Each 18650 cell in a robot arm's battery needs a spring contact at both ends: eight a product, 400 a year. The contact stands on a 1.6 mm circuit board, through a slot 8 mm wide and 13 mm long, and touches the cell at its axis, 17.6 mm above the board and 8.5 mm from the slot's inner end; the board has a 2.5 mm plated hole 1.6 mm from that end. The cells come down from above in their holder and can shift 0.4 mm lengthwise, the force should be near 8 N, and the current reaches 4 A.

The contact has to be spring, conductor and solder joint at once, so I use phosphor bronze strip, 0.6 x 7 mm, cut by laser, bent and tinned. At 4 A its 4.2 mm² stays cool.

The leaf bends over about 17 mm. Its stiffness is 3 x 110,000 x 0.126 / 17³ = 8 N/mm, so 1 mm of deflection gives the force, at about 320 MPa, which spring temper stands. The shape drawn, leaning 8 degrees toward the cell, is the one under load; the bending tool sets the leaf some 1 mm further in.

Above the contact point the tip flares away by 40 degrees, so a cell coming down pushes the leaf aside and doesn't catch on it.

The 7 mm foot is soldered flat and takes the bending. A tail 1.6 mm wide goes through the board and keeps the contact from sliding during soldering. In its round hole it can still turn, and some 2 degrees would bring the leaf against the slot's side, so a jig must hold the leaf square until the solder is hard.

CAD program (build123d, mm):

```python
"""Cell contact. A leaf on a foot that is soldered flat to the cell board, with a tail through it.

z = 0 is the board's top; y = 0 is the foot's inner edge, 2.5 mm from the slot's inner end, and y points outward, away from the cell.
"""

from math import cos, radians, sin
from build123d import *

BAY_FLOOR = 6
CELL_Z = 11.6
CONTACT_T, CONTACT_W, CONTACT_R, CONTACT_LEAN, CONTACT_FLARE, CONTACT_TIP, CONTACT_KNEE = 0.6, 7, 1.2, 8, 40, 5, 7
TAIL_W = 1.6
TAIL_L = 2.6
_lean = radians(CONTACT_LEAN)
CONTACT_LEG = (CELL_Z + BAY_FLOOR - CONTACT_T - CONTACT_R - (2 * CONTACT_R + CONTACT_T) * sin(_lean)) / cos(_lean)

bend = CONTACT_R + CONTACT_T / 2
with BuildPart() as contact:
    with BuildSketch(Plane.YZ):
        with BuildLine():
            run = Line((0, CONTACT_T / 2), (CONTACT_KNEE, CONTACT_T / 2))
            knee = JernArc(run @ 1, run % 1, bend, 90 + CONTACT_LEAN)
            leg = PolarLine(knee @ 1, CONTACT_LEG, direction=knee % 1)
            crown = JernArc(leg @ 1, leg % 1, bend, -CONTACT_FLARE)
            PolarLine(crown @ 1, CONTACT_TIP, direction=crown % 1)
        trace(line_width=CONTACT_T)
    extrude(amount=CONTACT_W / 2, both=True)
    with BuildSketch(Plane.YZ):
        with BuildLine():
            heel = JernArc((0, CONTACT_T / 2), (-1, 0), bend, 90)
            Line(heel @ 1, (-bend, -TAIL_L))
        trace(line_width=CONTACT_T)
    extrude(amount=TAIL_W / 2, both=True)

result = contact.part
```
